- Small visible ledge on the right of a mower's nose. It shelters a charging strip from rain and backs it up where the strip leaves the nose.
- Datum: the nose's top face; x from the middle line, y from the front edge, in mm.
- Nose: a slot in its side, 38.6 wide about y 36, from 3.15 to 6.65 below the datum. It takes wing and strip together. The flank widens from x 33 at y 2 to x 42 at y 72.
- Strip: 0.8 thick, under the wing, y 8 to 64, out to x 53.6.
- Inside the nose, two 4 mm pegs come up from below at x 22, y 24 and 48, once wing and strip are in. Keep the middle free, up to x 13.5.
- The dock's contact presses inward on the strip with 5 N.
- Sun, rain, knocks from twigs.
- 60,000 a year.

The slot is 3.5 mm high and the strip takes 0.8, so the wing's plate is 2.4 mm thick and 0.3 mm of play remains.

A tongue 38 mm wide runs through the slot to x 14, just short of the space to be kept free. Once it is in, the pegs come up into two 4.2 mm holes in it and keep the wing from being pulled out or turned. It needs no screw of its own.

Outside, the plate spreads to y 2 to 72 and reaches x 53. It covers the strip's full length from above, while the strip's edge stays 0.6 mm proud for the contact. The inner edge follows the nose's flank with a small gap.

A raised field with sloping sides runs along the inner edge, about 3 mm wide at its foot and 1.8 mm at its top. It comes to 0.6 mm below the nose's top, so there the two lie almost flush; the rest of the plate lies 3.3 mm below.

The piece is seen and stands in the sun, hence ASA. All its features point up or down, so a plain two-plate mould makes it.

The part in OpenSCAD (millimetres):

```openscad
// Right wing.

$fn = 96;

WING = [[34.5, 2], [53, 7], [53, 65], [44, 72]];
WING_TOP = -3.3;
WING_THICK = 2.4;
TONGUE_WIDTH = 38;
TONGUE_END = 14;
STRIP_Y = 36;
STRIP_THICK = 0.8;
STRIP_HEAD = 45;
STRIP_PEG_X = 22;
STRIP_Z = WING_TOP - WING_THICK - STRIP_THICK;
eps = 0.001;

// A polygon with rounded corners.
module outline(points, radius) {
    offset(r = radius) offset(delta = -radius) polygon(points);
}

module slab(width, length, radius, at = [0, 0]) {
    translate(at)
        offset(r = radius) offset(delta = -radius)
            square([width, length], center = true);
}

// A convex polygon drawn from one height up to another; it narrows by the draft as it goes.
module tapered_prism(points, start, end, draft) {
    hull() {
        translate([0, 0, start])
            linear_extrude(eps) polygon(points);
        translate([0, 0, end - eps])
            linear_extrude(eps)
                offset(delta = -(end - start) * tan(draft)) polygon(points);
    }
}

// Holes that narrow downwards from start to end.
module holes(points, d, start, end, draft = 0.6) {
    for (p = points)
        translate([p[0], p[1], end])
            cylinder(
                h = start - end + eps,
                r1 = d / 2 - (start - end) * tan(draft),
                r2 = d / 2 + eps * tan(draft)
            );
}

// The ledge that carries a charging strip out of the nose.
module left_wing() {
    x0 = WING[0][0];
    y0 = WING[0][1];
    x1 = WING[3][0];
    y1 = WING[3][1];

    difference() {
        union() {
            translate([0, 0, WING_TOP - WING_THICK])
                linear_extrude(WING_THICK) {
                    outline(WING, 1.2);
                    slab(STRIP_HEAD + 1 - TONGUE_END, TONGUE_WIDTH, 2,
                         [(STRIP_HEAD + 1 + TONGUE_END) / 2, STRIP_Y]);
                }
            tapered_prism(
                [
                    [x0 + 1, y0 + 1.5],
                    [x0 + 4.6, y0 + 2.5],
                    [x1 + 3.4, y1 - 4.2],
                    [x1 + 0.3, y1 - 2]
                ],
                WING_TOP - 0.5, -0.6, 14
            );
        }
        holes([for (y = [-12, 12]) [STRIP_PEG_X, STRIP_Y + y]], 4.2, WING_TOP, STRIP_Z);
    }
}

mirror([1, 0, 0]) left_wing();
```
